- Ends a soft liquid line in a male Luer lock.
- Datum: the face toward the line.
- Front: couples with female Luer locks to ISO 80369-7. These have a 6% cone, mouth 4.27 to 4.315 and lugs 7.78 across. The standard asks for a two-start thread, 8 across its roots, 7 across its crests and 5 a turn, and a tip at least 2.1 past the lock's collar.
- Back: TPE line, 6.35 outside, 3.2 bore. A separate clamping ring butts on the datum; its narrowest place, 6.0 across, lies 3 behind it.
- No passage under 2.
- Pull 15 N, coupling torque 100 N mm by gloved fingers, 0.35 bar.
- Gamma sterilised, 4 to 40 °C.
- 20,000 a year.

The standard fixes the front: a cone 3.96 at its tip, standing 2.2 past the lock's collar, inside a two-start thread. A short lead-in at the mouth lets the lugs find it.

Behind the datum is a barb with one 4.0 crest, 1.25 times the line's bore. It sits 4.5 back, 1.5 beyond the clamping ring's narrowest place, so a pull jams the line between them. The stem is 3.6 with a 2.2 passage, which widens slightly toward the tip; 15 N on the 5.9 mm² left at the crest gives 2.5 MPa.

I mould it in medical polypropylene. One core forms the cone without a seam, and the slides for the barb end at its crest, so the sealing face has none either. The thread is steep for its diameter, so a loose sleeve forms it and is unscrewed afterwards. Two wings, 17.2 across, need about 6 N each for 100 N mm, and fine flutes help the grip.

The part in CadQuery (millimetres):

```python
"""Luer connector."""

from math import radians, tan
import cadquery as cq

BARB_L, BARB_NECK, BARB_STEM_R, BARB_CREST_R, BARB_TIP_R = 8.5, 4.5, 1.8, 2, 1.55
PASSAGE_R, PASSAGE_MOUTH_R = 1.1, 1.2
BODY_R, BODY_L, BACK_R, FLUTE_Z, FLUTES, FLUTE_R = 6.5, 8.5, 6.3, 3, 36, 0.25
WING_R, WING_Z, WING_TIP_L, WING_FOOT, WING_T = 8.6, 5, 1.2, 1.6, 1.4
LUER_TAPER, CONE_TIP_D, CONE_PROUD, WEB = 0.06, 3.96, 2.2, 2.5  # male Luer to ISO 80369-7
LOCK_D, LOCK_CREST_D, LOCK_LEAD, LOCK_STARTS, LOCK_CREST_W, LOCK_FLANK = 8, 7, 5, 2, 0.3, 25  # Luer lock thread to ISO 80369-7
LOCK_FROM, LOCK_TO, LOCK_ROLL, LOCK_LEAD_IN = 2, 8.8, -12, 0.5  # each start runs from inside the web out through the collar's mouth
CONE_TIP = BODY_L + CONE_PROUD


def barb(root, crests=(BARB_NECK,), crest_r=BARB_CREST_R):
    """Outline of a barb that hangs from z = root, from its bore round to its root."""
    tip = root - BARB_L
    teeth = [(r, root - crest) for crest in crests for r in (crest_r, BARB_STEM_R)]
    return [(PASSAGE_MOUTH_R, tip), (BARB_TIP_R, tip), *teeth, (BARB_STEM_R, root)]


def lock_thread():
    """One start of the Luer lock thread; its root lies in the collar's wall."""
    crest, depth = LOCK_CREST_D / 2, (LOCK_D - LOCK_CREST_D) / 2 + 0.15
    at_crest, at_root = LOCK_CREST_W / 2, LOCK_CREST_W / 2 + depth * tan(radians(LOCK_FLANK))
    helix = cq.Wire.makeHelix(LOCK_LEAD, LOCK_TO - LOCK_FROM, LOCK_D / 2, center=cq.Vector(0, 0, LOCK_FROM))
    return (
        cq.Workplane("XZ")
        .polyline([
            (crest, LOCK_FROM + at_crest), (crest, LOCK_FROM - at_crest),
            (crest + depth, LOCK_FROM - at_root), (crest + depth, LOCK_FROM + at_root),
        ])
        .close()
        .sweep(helix, isFrenet=True)
    )


cone_root_r = (CONE_TIP_D + LUER_TAPER * (CONE_TIP - WEB)) / 2
root, crest, wing_root = LOCK_D / 2, LOCK_CREST_D / 2, BODY_R - 0.6
outline = [
    *barb(0), (BACK_R - 0.1, 0), (BACK_R, FLUTE_Z), (BODY_R, FLUTE_Z), (BODY_R - 0.1, BODY_L),
    (root, BODY_L), (root, WEB), (cone_root_r, WEB),
    (CONE_TIP_D / 2, CONE_TIP), (PASSAGE_MOUTH_R, CONE_TIP), (PASSAGE_R, WEB),
]
section = (
    cq.Sketch()
    .polygon([*outline, outline[0]])
    .vertices(
        cq.selectors.NearestToPointSelector((BARB_STEM_R, 0, 0))
        + cq.selectors.NearestToPointSelector((cone_root_r, WEB, 0))
    )
    .fillet(0.3)
)
connector = cq.Workplane("XZ").placeSketch(section).revolve(360, (0, 0, 0), (0, 1, 0))

# The lock thread, and the lead-in at which it runs out
thread = lock_thread()
for i in range(LOCK_STARTS):
    connector = connector.union(thread.rotate((0, 0, 0), (0, 0, 1), LOCK_ROLL + i * 360 / LOCK_STARTS))
lead_in = (
    cq.Workplane("XZ")
    .polyline([
        (crest - 0.1, BODY_L - LOCK_LEAD_IN), (root + LOCK_LEAD_IN, BODY_L),
        (root + LOCK_LEAD_IN, CONE_TIP), (crest - 0.1, CONE_TIP),
    ])
    .close()
    .revolve(360, (0, 0, 0), (0, 1, 0))
)
connector = connector.cut(lead_in)

# Fine flutes and two wings to grip
flute = cq.Solid.makeCone(FLUTE_R, FLUTE_R + 0.15, BODY_L - FLUTE_Z)
flutes = (
    cq.Workplane("XY", origin=(0, 0, FLUTE_Z))
    .polarArray(BODY_R + 0.1, 180 / FLUTES, 360, FLUTES)
    .eachpoint(lambda loc: flute.moved(loc))
)
wing = (
    cq.Workplane("XZ")
    .polyline([
        (wing_root, WING_Z - WING_FOOT), (WING_R, WING_Z), (WING_R - 0.1, WING_Z + WING_TIP_L),
        (wing_root, WING_Z + WING_TIP_L + WING_FOOT),
    ])
    .close()
    .extrude(WING_T / 2, both=True)
)
connector = connector.cut(flutes).union(wing).union(wing.mirror("YZ"))

result = connector
```
